- A robot's tall tower has two side shells; this part closes the gap between them at the back and carries the buttons.
- Datum: floor under the drive axle; x sideways, y to the rear, z up.
- Skin line: y 132 above z 1040, then sloping out to y 207 at z 268, blended with a 1,500 mm radius.
- Shells: 3 mm thick, edges at x ±71, falling away at 3° beyond. Their screws pass at x ±78, z 733, 1233 and 1707, into ribs behind. A further rib supports at z 1470.
- Ends: the base's tail cover at z 268, crown at z 1806.
- A lidar, 103 mm across, stands out through the part at z 1592. Its lead leaves downward on the outside and must get in.
- Buttons with 16 mm necks: start at z 1130, emergency stop at z 1330, struck with up to 100 N.
- 30 a year, indoors.

The surface bends one way only, so a flat strip can be laser cut with all its holes and then rolled: no tool, and one piece over the full height of 1,537 mm. It is 2 mm aluminium, 170 mm wide, so 14 mm lies under each shell and no gap shows.

The outer face is sunk 3.8 mm below the skin line. The shell takes 3 mm, and over the 14 mm lap it falls away another 14 × tan 3° = 0.7 mm.

The worst load is a 100 N blow on the start button, as its ribs, at z 733 and 1233, stand furthest apart. The moment is 100 × 397 × 103 / 500 = 8,180 Nmm. With the 16.2 mm hole taken off, the strip sees about 80 MPa, half of the 160 MPa that 5052-H32 aluminium bears before it yields. The same blow on the stop button, between the ribs at z 1233 and 1470, brings 56 MPa.

Countersunk M3 screws under the shells hold the strip to its ribs, so it stays on when a shell comes off. The lidar's hole is 105 mm, and a slot 20 mm wide, which runs on 37 mm below it, lets the lead in.

CAD program (CadQuery, mm):

```python
"""Rear band."""

import math
import cadquery as cq

SIDES = (1, -1)  # left, right
CLEAR = {3: 3.4, 4: 4.5, 5: 5.5, 6: 6.6, 8: 9, 10: 11}  # clearance holes, ISO 273 medium
SINK_BELOW = 0.15
HEIGHT = 1900
FOOT_Z = 268  # lower edge of the tower
BAND_HALF = 71  # where the side shells end
BAND_LAP = 14  # the band runs on under them
BAND_T, BAND_SUNK = 2, 3.8
COLUMN = 132  # half the length of the column
TAIL_Y = 207
CROWN_R = 90
CROWN_Z = HEIGHT - CROWN_R
FLARE_Z, FLARE_R = 1040, 1500  # corner of the rear face, and its radius
EDGE_SCREW_X = 78
EDGE_SCREW_Z = (733, 1233, 1707)
PORT_Z = 1130  # the start button
STOP_Z = 1330
PUCK_Z = 1592
PUCK_D = 103
SWITCH_D = 16
BAND_SCREW, BAND_SCREW_PROUD = (76.5, 13), 0.3  # x, and along the band from an edge screw; it lies under the shell

LEAN = (TAIL_Y - COLUMN) / (FLARE_Z - FOOT_Z)
ANGLE = math.atan(LEAN)


def end_depth(z):
    """Distance of the rear face from the middle, on its straight parts."""
    return COLUMN + max(FLARE_Z - z, 0) * LEAN


def end_seat(z, sunk=0):
    """A workplane on the rear face, sunk in from it, with z outward and y upward."""
    out = cq.Vector(0, 1, LEAN if z < FLARE_Z else 0).normalized()
    return cq.Workplane(cq.Plane(cq.Vector(0, end_depth(z), z) - out * sunk, (-1, 0, 0), out))


def bend_point(angle, sunk):
    """A point on the rounded corner of the rear face, sunk in from it."""
    r = FLARE_R + sunk
    return (
        COLUMN + FLARE_R - r * math.cos(angle),
        FLARE_Z + FLARE_R * math.tan(ANGLE / 2) - r * math.sin(angle),
    )


def foot_point(sunk):
    """The lower end of the band, sunk in from the rear face."""
    z = FOOT_Z + 0.6
    return end_depth(z) - sunk * math.cos(ANGLE), z - sunk * math.sin(ANGLE)


BAND_HEAD = BAND_SUNK - BAND_SCREW_PROUD  # how far the heads of those screws lie under the skin
top = CROWN_Z - 4.5
near, far = BAND_SUNK, BAND_SUNK + BAND_T

panel = (
    cq.Workplane("YZ")
    .moveTo(COLUMN - near, top)
    .lineTo(*bend_point(0, near))
    .threePointArc(bend_point(ANGLE / 2, near), bend_point(ANGLE, near))
    .lineTo(*foot_point(near))
    .lineTo(*foot_point(far))
    .lineTo(*bend_point(ANGLE, far))
    .threePointArc(bend_point(ANGLE / 2, far), bend_point(0, far))
    .lineTo(COLUMN - far, top)
    .close()
    .extrude(BAND_HALF + BAND_LAP, both=True)
)

for z in EDGE_SCREW_Z:
    panel = (
        panel.copyWorkplane(end_seat(z))
        .pushPoints([(s * EDGE_SCREW_X, 0) for s in SIDES])
        .hole(4, 10)
    )
    # the top rear rib is turned over
    along = -BAND_SCREW[1] if z == EDGE_SCREW_Z[2] else BAND_SCREW[1]
    # ISO 10642 screws, whose heads come to lie SINK_BELOW under each place
    panel = (
        panel.copyWorkplane(end_seat(z, BAND_HEAD - SINK_BELOW))
        .pushPoints([(s * BAND_SCREW[0], along) for s in SIDES])
        .cskHole(CLEAR[3], 2 * (1.12 * 3 + SINK_BELOW), 90, 10)
    )

for z, d in ((PUCK_Z, PUCK_D + 2), (PORT_Z, SWITCH_D + 0.2), (STOP_Z, SWITCH_D + 0.2)):
    panel = panel.copyWorkplane(end_seat(z)).pushPoints([(0, 0)]).hole(d, 10)

panel = (
    panel.copyWorkplane(end_seat(PUCK_Z - PUCK_D / 2 - 10))  # way in for the lidar's lead
    .pushPoints([(0, 0)])
    .slot2D(56, 20, 90)
    .cutBlind(-10)
)

result = panel
```
